- Leads the pumping line of a vacuum chamber up from its valve block to an elbow level with the pump's inlet.
- Datum: the valve block's top face, on the port's axis.
- Bottom: a stainless flange, 6 mm thick with a 20 mm bore, lies on the datum. The flange's face with its 1.55 mm groove is cut once the riser is in it.
- Top: a KF16 joint, face 107 mm above the datum, closed by a standard two-jaw clamp.
- Gas flow: the valve below has an 8 mm orifice, which should remain the narrowest place.
- Load: a bellows on the elbow, mean diameter 19.4 mm, is drawn together by vacuum with 0.101 x 296 mm² = 30 N. This pulls sideways, 44 mm above the joint's face.
- Clean vacuum, room temperature.
- Quantity: 60 a year.

Tube, KF16 flange and welding spigot are turned as one piece of 304. The only seam left is the one at the lower flange. Buying a flange and welding it to a tube would add a second seam to leak test.

The bore is 16 mm, twice the valve's orifice, so the riser hardly slows the pumping.

The body is 21 mm outside. This gives a shoulder that stops on the flange, whose 20 mm bore takes the 19.95 mm spigot. The spigot ends 2.5 mm above the datum, so the seam lies deeper than the groove that is cut later. The top 14 mm is reduced to the standard 20 mm behind the KF16 rim, where the clamp sits.

The bellows bends the riser most at the seam, 148 mm below its pull. Spigot and bore leave a section modulus of 457 mm³ there, so the stress is 30 x 148 / 457 = 10 MPa, far below what 304 bears.

The model, in OpenSCAD:

```openscad
// Foreline riser.

$fn = 96;

// ISO 2861 KF16
KF_OD = 30;
KF_RIM = 3;
KF_RECESS = 17.2;
KF_RECESS_DEPTH = 2.5;
KF_TUBE = 20;
KF_BORE = 16;
KF_TAPER = tan(15);

DECK_Z = 28;
CHAMBER_Z = 107;
PUMP_PORT_Z = 11;
FLANGE_T = 6;
SPIGOT_D = KF_TUBE - 0.05;
SPIGOT_END = 2.5;
BLOCK_H = 58;
BLOCK_PORT_Z = 20;
VALVE_BLOCK_Z = CHAMBER_Z + PUMP_PORT_Z - BLOCK_PORT_Z;
MOUNT_H = 20;
STUB_D = 21;
STUB_NECK = 14;
PUMP_H = 215;
PUMP_TOP = DECK_Z + MOUNT_H + PUMP_H;
RISER_L = PUMP_TOP - VALVE_BLOCK_Z - BLOCK_H;

// The half section of a KF16 flange from bore to tube; its face lies at z and its tube runs toward way.
function kf_end(z, way) =
    let (
        back = KF_RIM + KF_TAPER * (KF_OD - KF_TUBE) / 2,
        steps = [
            [KF_BORE, KF_RECESS_DEPTH],
            [KF_RECESS, KF_RECESS_DEPTH],
            [KF_RECESS, 0],
            [KF_OD, 0],
            [KF_OD, KF_RIM],
            [KF_TUBE, back]
        ]
    )
    [for (s = steps) [s[0] / 2, z + way * s[1]]];

// A half section of (radius, z), revolved about z.
module turned(points) {
    rotate_extrude()
        polygon(points);
}

module stub(length) {
    neck = length - STUB_NECK;
    turned(concat(kf_end(length, -1), [
        [KF_TUBE / 2, neck],
        [STUB_D / 2, neck],
        [STUB_D / 2, FLANGE_T],
        [SPIGOT_D / 2, FLANGE_T],
        [SPIGOT_D / 2, SPIGOT_END],
        [KF_BORE / 2, SPIGOT_END]
    ]));
}

stub(RISER_L);
```
